Job: close the exhaust valve chamber in the back of a vacuum pump's fixed scroll, hold the valve's spring, guide its poppet and stop the lift at 4 mm.

All depths are from the scroll's outer face, inward. The chamber has an M20×1.5 thread, 11 deep, and is 18.5 mm wide below it. At its mouth is a recess 25.4 mm across and 1.55 deep for a 20×2 O-ring. An 11.35 mm outlet bore crosses the chamber, centred at 19. With the valve shut, the poppet's disc has its back at 22.5, and its 3.8 mm stem reaches up to 12. The spring is 9 mm outside, 7.8 inside and 13.5 long as fitted, standing on the disc.

A fan's face is 9 mm outside the scroll. The gas is moist, at up to 0.45 bar gauge and about 90 °C, and no grease is allowed. One per pump makes 3,000 a year.

Pressure hardly loads this plug: 0.045 MPa on the 25.4 mm recess is 23 N. Moist gas and four separate jobs decide its form. It is turned from hexagonal bar in 304, which needs no plating on the gas side.

The hexagon is 30 mm across flats, so it covers the O-ring's recess with 2.3 mm to spare all round and seats metal to metal. The ring is squeezed from 2 to 1.55 mm, or 22%. The head is 5 mm high and leaves 4 to the fan.

The threaded body is 9 mm long. Its end carries the spring and stays above the outlet bore, which begins at 13.3. A plain land lies under the O-ring, followed by a groove where the thread runs out.

From there a 7.4 mm nose reaches to 18.5 mm, 4 short of the poppet's disc, and so sets the lift. It also centres the spring from inside. Its 4 mm hole is 14 deep, so the lifted stem keeps 3.5 mm of room.

CAD program (build123d, mm):

```python
"""Valve plug."""

import math
from build123d import *

FIN_H = 68
SEAT_H = 42
VALVE_LIFT = 4
PLUG_M = 20
PLUG_L = 9
PAD_T = 1.5
POPPET_T = PAD_T + 2
STEM_D = 4
SPRING_L = FIN_H - PLUG_L - SEAT_H - POPPET_T
FINE, RELIEF_W, NECK_L = 1.5, 2, 1.5  # pitch of the fine threads, their relief, the land under their O-ring
CUT = Mode.SUBTRACT


def outline(*points, mirrored=False):
    """A face through points; a pair of points is an arc through the first to the second. mirrored adds the half beyond x = 0."""
    with BuildSketch() as sketch:
        with BuildLine():
            here = points[0]
            for step in points[1:] if mirrored or points[-1][-1] == here else (*points[1:], here):
                here = (ThreePointArc(here, *step) if isinstance(step[0], tuple) else Line(here, step)) @ 1
            if mirrored:
                mirror(about=Plane.YZ)
        make_face()
    return sketch.face()


def turned(*points):
    """An outline of (radius, z), revolved."""
    with BuildPart() as body:
        with BuildSketch(Plane.XZ):
            add(outline(*points))
        revolve(axis=Axis.Z)
    return body.part


def pegs(d, z0, z1, places=((0, 0),), draft=0):
    """Round bosses or holes, d across at z0, narrowing by draft toward z1."""
    peg = turned((0, z0), (d / 2, z0), (d / 2 - abs(z1 - z0) * math.tan(math.radians(draft)), z1), (0, z1))
    return [Pos(*place) * peg for place in places]


def ring(r0, r1, z0, z1):
    return turned((r0, z0), (r1, z0), (r1, z1), (r0, z1))


PLUG_HEAD, PLUG_AF, PLUG_NOSE, GUIDE_L = 5, 30, PLUG_L + SPRING_L - VALVE_LIFT, 14
PLUG = [(PLUG_M / 2, 0), (PLUG_M / 2, PLUG_L - 1), (PLUG_M / 2 - 1, PLUG_L), (3.7, PLUG_L), (3.7, PLUG_NOSE)]


def relief(d, pitch, z):
    """The groove in which a male thread runs out."""
    return ring(d / 2 - 0.7 * pitch, d / 2 + 1, z, z + RELIEF_W)


def hexagon(flats):
    with BuildSketch() as sketch:
        RegularPolygon(flats / 2, 6, major_radius=False)
    return sketch.face()


with BuildPart() as plug:
    extrude(hexagon(PLUG_AF), -PLUG_HEAD)
    add(turned((0, 0), *PLUG, (0, PLUG_NOSE)))
    add([relief(PLUG_M, FINE, NECK_L), *pegs(STEM_D, PLUG_NOSE - GUIDE_L, PLUG_NOSE)], mode=CUT)

result = plug.part
```
